Rear wall of the electronics box on a mobile robot. It closes a shell of 2 mm aluminium sheet, 384 mm wide and 217 mm high outside, and carries what people behind the robot need to see and press.

Heights are from the deck, sides from the box's centreline.

- Two signal lamps, 66 mm across and 38 mm deep outside, on 22 mm threads.
- A stop button with a 40 mm head, standing 46 mm out, on a 22 mm thread.
- A 48 mm round antenna on a 16 mm thread.
- A 55 mm mast rises on the centreline, 45 mm behind the wall. Below 70 mm its socket is 67 mm across.
- Inside, frames lie along the wall up to 8 mm and above 209 mm. A controller and, to its left, a computer stand behind the lower part, up to 60 mm high.
- Rain and spray must stay out.
- 50 a year.

I cut this wall from 2 mm 5052, the same sheet as the shell, so that the welds up its two sides join equal thicknesses. It is a flat 384 × 217 mm blank; the laser makes every hole, and the outer edges are then broken.

The lamps sit 105 mm either side of the centre, 169 mm up, where the mast hides neither. The stop button is 90 mm up and 140 mm to the left, above the computer. That leaves at least 33 mm free all round its head for fingers, and the head stands 8 mm beyond the lamps. Between the lamps, 184 mm up and 35 mm to the left, the mast hides 12 mm of the head from directly behind. It also stands about 54 mm further out than the head, so a palm that comes straight at a button there strikes the mast. That won't do for a stop button.

The antenna goes 74 mm up and 60 mm to the left, above the controller and beside the mast. The holes are 22.3 and 16.3 mm, so the fittings' threads pass with little play and their seals cover the gap. All the nuts stay clear of the frames.

CAD program (CadQuery, mm):

```python
"""Box back, in the robot's frame: the deck is at z = 326, the wall's outside at x = -468, and left is +y."""

import cadquery as cq

DECK_Z = 326
BOX_REAR, BOX_Y, BOX_TOP, BOX_T, LID_T = -468, 192, 546, 2, 3
PANEL_D = 22
LAMP_Y = 105
LAMP_Z = 495
STOP_AT = (140, 416)  # well aside of the mast, so that a palm from behind meets only the button
REAR_ANTENNA = (60, 400)

LAMPS = [(s * LAMP_Y, LAMP_Z) for s in (-1, 1)]
BOX_H = BOX_TOP - LID_T - DECK_Z

back = (
    cq.Workplane("XY", origin=(BOX_REAR, 0, DECK_Z))
    .box(BOX_T, 2 * BOX_Y, BOX_H, centered=(False, True, False))
    .copyWorkplane(cq.Workplane("YZ", origin=(BOX_REAR, 0, 0)))
    .pushPoints(LAMPS + [STOP_AT])
    .circle((PANEL_D + 0.3) / 2)
    .cutBlind(BOX_T)
    .copyWorkplane(cq.Workplane("YZ", origin=(BOX_REAR, 0, 0)))
    .pushPoints([REAR_ANTENNA])
    .circle(16.3 / 2)
    .cutBlind(BOX_T)
)

result = back
```
